A toy car is pulled by an 80 mm propeller at its front. This part stands upright just behind the blades and takes the contact when the car, 106 g, tips onto its side. Heights are from the propeller's axis.

Interfaces:
- Deck top at -51 mm. The deck is 2.5 mm thick and 55 mm wide here, with two slots 9.92 mm across x 2.42 mm, at 18.5 mm either side of the centre.
- Two clips bear on the front face, 18.3 mm off centre, up to -41 mm. A gusset bears on the rear face at the centre, up to -42 mm.
- A brace, 2.5 mm thick, comes down over the top on the centre plane. Its slot for this part is 2.42 mm wide, with its floor at +47.5 mm.
- The plywood is sorted by thickness, and each grade is cut with slots to suit. The sizes here are for the 2.5 mm grade, whose sheets lie within 0.05 mm of that, either way.

Needs:
- At least 1.5 mm of air around the blade tips, and 5 mm of cover outside them.
- No more than 120 mm wide, nor higher than +69 mm.
- Pushed together by a child; indoor use; 20,000 a year.

Deck and brace both have 2.42 mm slots, so this is 2.5 mm plywood, cut by laser. The 84 mm opening leaves 2 mm around the blades, and the 95 mm outside stands 7.5 mm beyond the tips.

A plain ring has only 5.5 mm of wood at the top, and a notch for the brace would thin it. So the outline rises on two tangents towards a peak. The notch is cut into that extra wood with its floor at +47.5 mm, and the full 5.5 mm stays under it.

At the bottom the ring runs into a block as wide as the deck, 55 mm. It leaves 9 mm of wood under the opening and gives the clips and the gusset a flat face to bear on. Two tabs, 10 mm wide and 2.5 mm long, fill the deck's slots with 0.08 mm of grip. On the tabs' thickness it runs from 0.03 to 0.13 mm within the grade, so unsorted sheet won't do. Their corners are chamfered by 0.4 mm so that they start easily.

The part in FreeCAD (millimetres):

```python
"""Guard ring, drawn flat: the origin is on the propeller's axis, halfway through the plywood, and y is up."""

import math
import FreeCAD as App
import Part
from FreeCAD import Vector

PLY = 2.5  # three-ply basswood, as sold for models
GRIP = 0.08  # every slot is drawn this much smaller than the tab that it holds
SLOT = PLY - GRIP
LEAD_IN = 0.4  # on the corners of tabs and the mouths of notches
TAB = 10  # width of the ring's two tabs
DECK_FRONT_W = 55
PROP_HEIGHT = 51  # above the deck
RING_OD = 95
RING_ID = 84
RING_PEAK = 51.5  # where its two flanks would meet, above the propeller axis
RING_NOTCH = 47.5  # floor of the notch for the brace
RING_TAB_X = 18.5


def tab(width, length):
    """A tab that stands on the x axis and points to +y, with a lead-in on both corners."""
    half = width / 2
    side = [(half, 0), (half, length - LEAD_IN), (half - LEAD_IN, length)]
    return [Vector(-x, y, 0) for x, y in side] + [Vector(x, y, 0) for x, y in reversed(side)]


def notch(depth):
    """The cut for a halving joint: its floor lies on the x axis and its flared mouth opens to +y."""
    half = SLOT / 2
    side = [(half, 0), (half, depth - LEAD_IN), (half + LEAD_IN, depth), (half + LEAD_IN, depth + PLY)]
    points = [Vector(x, y, 0) for x, y in side] + [Vector(-x, y, 0) for x, y in reversed(side)]
    return Part.Face(Part.makePolygon(points + points[:1]))


radius = RING_OD / 2
flank_z = radius**2 / RING_PEAK  # the peak's flanks leave the circle on a tangent
flank_x = math.sqrt(radius**2 - flank_z**2)
deck_x = DECK_FRONT_W / 2
deck_y = -math.sqrt(radius**2 - deck_x**2)  # where the circle meets the sides of the foot

flank_right = Vector(flank_x, flank_z, 0)
flank_left = Vector(-flank_x, flank_z, 0)
foot_right = Vector(deck_x, deck_y, 0)
foot_left = Vector(-deck_x, deck_y, 0)

foot = [foot_right, Vector(deck_x, -PROP_HEIGHT, 0)]
for x in (RING_TAB_X, -RING_TAB_X):
    foot += [Vector(x, -PROP_HEIGHT, 0) - p for p in tab(TAB, PLY)]
foot += [Vector(-deck_x, -PROP_HEIGHT, 0), foot_left]

outline = Part.Wire([
    Part.Arc(flank_right, Vector(radius, 0, 0), foot_right).toShape(),
    Part.makePolygon(foot),
    Part.Arc(foot_left, Vector(-radius, 0, 0), flank_left).toShape(),
    Part.makePolygon([flank_left, Vector(0, RING_PEAK, 0), flank_right]),
])
ring = Part.Face(outline).extrude(Vector(0, 0, PLY))
ring = ring.cut(Part.makeCylinder(RING_ID / 2, PLY))

brace_notch = notch(RING_PEAK - RING_NOTCH - PLY / 4).extrude(Vector(0, 0, PLY))
brace_notch.translate(Vector(0, RING_NOTCH, 0))
ring = ring.cut(brace_notch)
ring.translate(Vector(0, 0, -PLY / 2))

result = ring
Part.show(result)
```
